This part carries a router's vertical slide along its beam. Datum: the midpoint of four guide blocks, on their mounting faces.

- Blocks: 34 mm high, 61.4 mm long, centred ±31.3 mm across and ±43 mm up; each has M4 threads on a 26 mm square.
- The cross drive's nut offers two M5 threads on the datum face, 15.5 and 44.5 mm to the right.
- Two vertical rails, 15 mm wide and 290 mm long, ±47 mm across, seated 47 mm ahead, centred 99.5 mm up.
- The vertical screw runs 45 mm ahead. Its 57 mm wide motor bracket and tail block seat 15 mm ahead, with M5 screws from 75 mm below to 201 mm above. Two 5 mm dowels place the bracket, ±21.5 mm across and 189 mm up. The motor's top is 320 mm up.
- End stops for the slide at 71 mm below and 270 mm above, 22 mm long, on the rails' lines.
- Travel buffers meet the sides at ±67 mm.
- Covers, on M4 screws in both sides: a hood, 31 mm ahead, 178 and 308 mm up; a cooler cover, 5 mm ahead, 101 and 206 mm up.
- On the back: a cooler shelf on two M5 screws, ±45 mm across and 102 mm up; a junction board on four M3, 62 x 38 mm apart, centred 26 mm to the left and 175 mm up; an earth screw, M5, 50 mm to the left and 139 mm up.
- Two end switches seat 15 mm ahead and 10 mm to the right, each on two M3 screws 8 mm apart, centred 34 mm below and 123 mm above.
- Leads pass through at ±29 mm, 140 mm up. The vertical nut is greased from the left, 34 mm ahead and 123 mm up.
- Load: 1,130 N fore and aft at a cutter 228 mm below.
- 300 a year.

Two rails stand well ahead of a screw that lies between them. That is a channel: a 15 mm web against the blocks, and two ribs that reach 47 mm ahead under the rails, 74 mm apart so that the 57 mm motor fits between.

The section is constant, so it is extruded in 6063, cut to 413 mm and milled on its seats. Milling it from solid would waste the whole channel. The length takes in both end stops, which span 363 mm, and 50 mm more behind the motor, for its hood. The 134 mm width meets the buffers.

Stiffness rules: 1,130 N at 228 mm is 258 N m, only about 10 N/mm² in the plain section.

Two milled edges replace adjustment. A 2 mm ledge on the back, 60 mm above the datum, bears on the upper blocks' sides and squares the carriage to the beam. A 1 mm shoulder beside each rail seat lines up the rails. Screws for blocks and nut pass through from the front in deep counterbores.

The model, in FreeCAD:

```python
"""Carriage. A channel: the X blocks bolt to its back under a ledge, the Z rails to its ribs, and the Z drive lies between them.

Origin: the middle of the lower end, on the blocks' mounting faces. The brief's datum is at z = 82. Right is +x, ahead is -y, up is +z."""

import FreeCAD as App
import Part
from FreeCAD import Vector

Z_TRAVEL = 153
CLAMP_Z = 471
Z_RANGE = (-83, Z_TRAVEL - 83)
SHOULDER = 1
HG15_RAIL_W, HG15_WIDTH, HG15_LENGTH, HG15_HEIGHT = 15, 34, 61.4, 28
HG15_ACROSS, HG15_ALONG = 26, 26
RAIL_PITCH = 60
Z_RAIL_L = 290
BLOCK_SPAN, X_RAIL_GAUGE, Z_RAIL_GAUGE = 124, 86, 94
BLOCK_PITCH = BLOCK_SPAN - HG15_LENGTH
DATUM_H, DATUM_W = 2, 10  # the carriage is squared by a ledge that bears on the sides of two blocks
BUFFER_H = 10
Z_STOP_T = 22
TOOTH_T = 10
TOOTH_SPAN = BLOCK_SPAN + 2 * (TOOTH_T + 1)
OVERRUN = 6  # what is left between a nut and its screw's supports when the buffers touch
AXIS_H = 30
CAP_T = 5
NUT_FLANGE_T = 10
NIPPLE_Y = 11
GREASE_D = 12
HOUSING_L = 40
X_NUT_OFFSET = 30
TAIL_T = 14
FLANGE_SCREW = 5
NUT_HOME = HOUSING_L / 2 + NUT_FLANGE_T + FLANGE_SCREW + OVERRUN + CAP_T
TAIL_GAP = NUT_HOME + HOUSING_L / 2 + OVERRUN
SWITCH_HEAD, SWITCH_ASIDE = 9, 10  # Y and Z: beside the screw, where a key reaches them
SWITCH_LEADS = (5, 3, 3)  # Y, X, Z: the nut's flange trips each switch this far before the buffer, and covers it to the end
BEAM_Z = 447
CARRIAGE_W, CARRIAGE_Z0, HEAD_TOP, HOOD_Z0 = 134, 365, 780, 605
CARRIAGE_WEB, CARRIAGE_ROOM = 15, 74
Z_BLOCKS_UP = 82
COOLER_LAP = 10
SHELF_Z = 522
SHELF_T = 5
BOARD_BOLTS = (62, 38)
PITCH = {3: 0.5, 4: 0.7, 5: 0.8, 6: 1, 8: 1.25, 12: 1.75, 16: 1.5}
CLEARANCE = {3: 3.4, 4: 4.5, 5: 5.5, 6: 6.6, 8: 9}
CAP_HEAD = {3: 5.5, 4: 7, 5: 8.5, 6: 10, 8: 13}
LEAD_IN = 0.5
DOWEL = 5
PIN_FIT = 0.02
RIGHT, LEFT, BACK, FRONT = Vector(1, 0, 0), Vector(-1, 0, 0), Vector(0, 1, 0), Vector(0, -1, 0)
SIDES = (-1, 1)


def spaced(count, pitch):
    return [(k - (count - 1) / 2) * pitch for k in range(count)]


def corners(width, height):
    return [(a * width / 2, b * height / 2) for a in SIDES for b in SIDES]


# Places in the carriage's own frame
CARRIAGE_L = HEAD_TOP - 2 - CARRIAGE_Z0
Z_SCREW_Y = -CARRIAGE_WEB - AXIS_H
Z_PLATE_Y = Z_SCREW_Y - AXIS_H
CARRIAGE_D = -Z_PLATE_Y - HG15_HEIGHT
Z_MIDDLE = CLAMP_Z + Z_BLOCKS_UP + sum(Z_RANGE) / 2 - CARRIAGE_Z0
X_AXIS_Z = BEAM_Z - CARRIAGE_Z0
Z_DRIVE = TAIL_T + TAIL_GAP + Z_TRAVEL
Z_TRIPS = [HOUSING_L / 2 - NUT_HOME + off for off in (NUT_FLANGE_T - SWITCH_LEADS[2], SWITCH_LEADS[2] - Z_TRAVEL)]
CARRIAGE_DATUM = X_AXIS_Z + (X_RAIL_GAUGE + HG15_WIDTH) / 2
Z_STOP_SEATS = [Z_MIDDLE + e * ((Z_TRAVEL + TOOTH_SPAN + Z_STOP_T) / 2 + BUFFER_H) for e in SIDES]
COOLER_Z0 = SHELF_Z + SHELF_T + 1


def slab(x0, x1, y0, y1, z0, z1):
    return Part.makeBox(abs(x1 - x0), abs(y1 - y0), abs(z1 - z0), Vector(min(x0, x1), min(y0, y1), min(z0, z1)))


def turned(*points):
    """A revolve about z through (diameter, z) points."""
    half = [Vector(d / 2, 0, z) for d, z in points]
    return Part.Face(Part.makePolygon(half + half[:1])).revolve(Vector(0, 0, 0), Vector(0, 0, 1), 360)


def drill(at, way, *points):
    """Cutters of one turned profile, with their mouths at the given points."""
    tool = turned((0, 0), *points)
    turn = App.Rotation(Vector(0, 0, -1), way)
    return [tool.transformed(App.Placement(Vector(*p), turn).toMatrix()) for p in at]


def clear(m, depth, at, way, sunk):
    """Clearance holes for a screw, counterbored for its head."""
    d, head = CLEARANCE[m], CAP_HEAD[m] + 1
    return drill(at, way, (head, 0), (head, -sunk), (d, -sunk), (d, -depth), (0, -depth))


def tapped(m, depth, at, way):
    """Blind threads, with the drill's point beyond them."""
    d, bottom = round(m - PITCH[m] + 0.01, 1), depth + 3 * PITCH[m]
    return drill(at, way, (m, 0), (m, -depth), (d, -depth), (d, -bottom), (0, -bottom - 0.3 * d))


def coned(d, depth, at, way, cone):
    """Through holes with a chamfered mouth."""
    return drill(at, way, (cone, 0), (d, (d - cone) / 2), (d, -depth), (0, -depth))


def carriage_holes(m, spots, grip):
    """Counterbored holes through the carriage: those in its web, and those in its ribs."""
    web = [(x, -CARRIAGE_WEB, z) for x, z in spots if abs(x) < CARRIAGE_ROOM / 2]
    rib = [(x, -CARRIAGE_D, z) for x, z in spots if abs(x) > CARRIAGE_ROOM / 2]
    return clear(m, CARRIAGE_WEB, web, BACK, CARRIAGE_WEB - grip) + clear(m, CARRIAGE_D, rib, BACK, CARRIAGE_D - grip)


block_spots = [(a + x, X_AXIS_Z + b + z) for a, b in corners(BLOCK_PITCH, X_RAIL_GAUGE) for x, z in corners(HG15_ALONG, HG15_ACROSS)]
nut_spots = [(X_NUT_OFFSET + x, X_AXIS_Z) for x in spaced(2, 29)]
bracket_spots = [(x, 0, Z_DRIVE + 32 + z) for x, z in corners(43, 24)]
dowel_spots = [(x, 0, Z_DRIVE + 32) for x in spaced(2, 43)]
tail_spots = [(x, 0, TAIL_T / 2) for x in spaced(2, 43)]
switch_spots = [(SWITCH_ASIDE, -CARRIAGE_WEB, Z_DRIVE + trip - SWITCH_HEAD + z) for trip in Z_TRIPS for z in (-10, -2)]
rail_heights = [Z_MIDDLE + z for z in spaced(Z_RAIL_L // RAIL_PITCH + 1, RAIL_PITCH)]
stop_heights = [seat + z for seat in Z_STOP_SEATS for z in spaced(2, 11)]
rib_spots = [(s * Z_RAIL_GAUGE / 2, -CARRIAGE_D, z) for s in SIDES for z in rail_heights + stop_heights]
shelf_spots = [(x, 0, SHELF_Z - CARRIAGE_Z0 + 27) for x in spaced(2, 90)]
earth_spot = (-50, 0, 586 - CARRIAGE_Z0)
board_spots = [(-26 + x, 0, 622 - CARRIAGE_Z0 + z) for x, z in corners(*BOARD_BOLTS)]
hood_spots = [(-COOLER_LAP - 1 - 20, HOOD_Z0 - CARRIAGE_Z0 + z) for z in (20, 150)]
cooler_spots = [(-COOLER_LAP / 2, COOLER_Z0 - CARRIAGE_Z0 + z) for z in (20, 125)]

holes = [
    *carriage_holes(4, block_spots, 8),
    *carriage_holes(5, nut_spots, 9.5),
    *clear(5, CARRIAGE_WEB, bracket_spots + tail_spots, FRONT, 5),
    *coned(DOWEL + PIN_FIT, CARRIAGE_WEB, dowel_spots, FRONT, DOWEL + 2 * LEAD_IN),
    *coned(14, CARRIAGE_WEB + 2, [(s * 29, 0, 222) for s in SIDES], FRONT, 17),
    *tapped(3, 8, switch_spots, BACK),
    *tapped(4, 8, rib_spots, BACK),
    *tapped(5, 11, shelf_spots + [earth_spot], FRONT),
    *tapped(3, 7, board_spots, FRONT),
]
for s, way in zip(SIDES, (RIGHT, LEFT)):
    holes += tapped(4, 8, [(s * CARRIAGE_W / 2, y, z) for y, z in hood_spots + cooler_spots], way)
grease_depth = (CARRIAGE_W - CARRIAGE_ROOM) / 2
holes += drill([(-CARRIAGE_W / 2, Z_SCREW_Y + NIPPLE_Y, 205)], RIGHT, (GREASE_D, 0), (GREASE_D, -grease_depth), (0, -grease_depth))

# The channel, with its back corners chamfered and its inner corners rounded
half_w, bevel = CARRIAGE_W / 2, 1 + DATUM_H
outline = [
    Vector(-half_w, -CARRIAGE_D - SHOULDER, 0),
    Vector(half_w, -CARRIAGE_D - SHOULDER, 0),
    Vector(half_w, DATUM_H - bevel, 0),
    Vector(half_w - bevel, DATUM_H, 0),
    Vector(-half_w + bevel, DATUM_H, 0),
    Vector(-half_w, DATUM_H - bevel, 0),
]
carriage = Part.Face(Part.makePolygon(outline + outline[:1])).extrude(Vector(0, 0, CARRIAGE_L))
room = slab(-CARRIAGE_ROOM / 2, CARRIAGE_ROOM / 2, -CARRIAGE_D - 2 * SHOULDER, -CARRIAGE_WEB, 0, CARRIAGE_L)
room = room.makeFillet(2, [e for e in room.Edges if e.BoundBox.ZLength > 1 and e.CenterOfMass.y > -CARRIAGE_WEB - 1])
carriage = carriage.cut(room)

for z0, z1 in ((0, CARRIAGE_DATUM), (CARRIAGE_DATUM + DATUM_W, CARRIAGE_L)):
    carriage = carriage.cut(slab(-CARRIAGE_W / 2, CARRIAGE_W / 2, 0, DATUM_H, z0, z1))
for s in SIDES:
    carriage = carriage.cut(slab(s * (Z_RAIL_GAUGE - HG15_RAIL_W) / 2, s * CARRIAGE_W / 2, -CARRIAGE_D - SHOULDER, -CARRIAGE_D, 0, CARRIAGE_L))
for z in Z_STOP_SEATS:
    carriage = carriage.cut(slab(-CARRIAGE_W / 2, CARRIAGE_W / 2, -CARRIAGE_D - SHOULDER, -CARRIAGE_D, z - Z_STOP_T / 2 - 1, z + Z_STOP_T / 2 + 1))
carriage = carriage.removeSplitter().cut(holes)

result = carriage.removeSplitter()
Part.show(result)
```
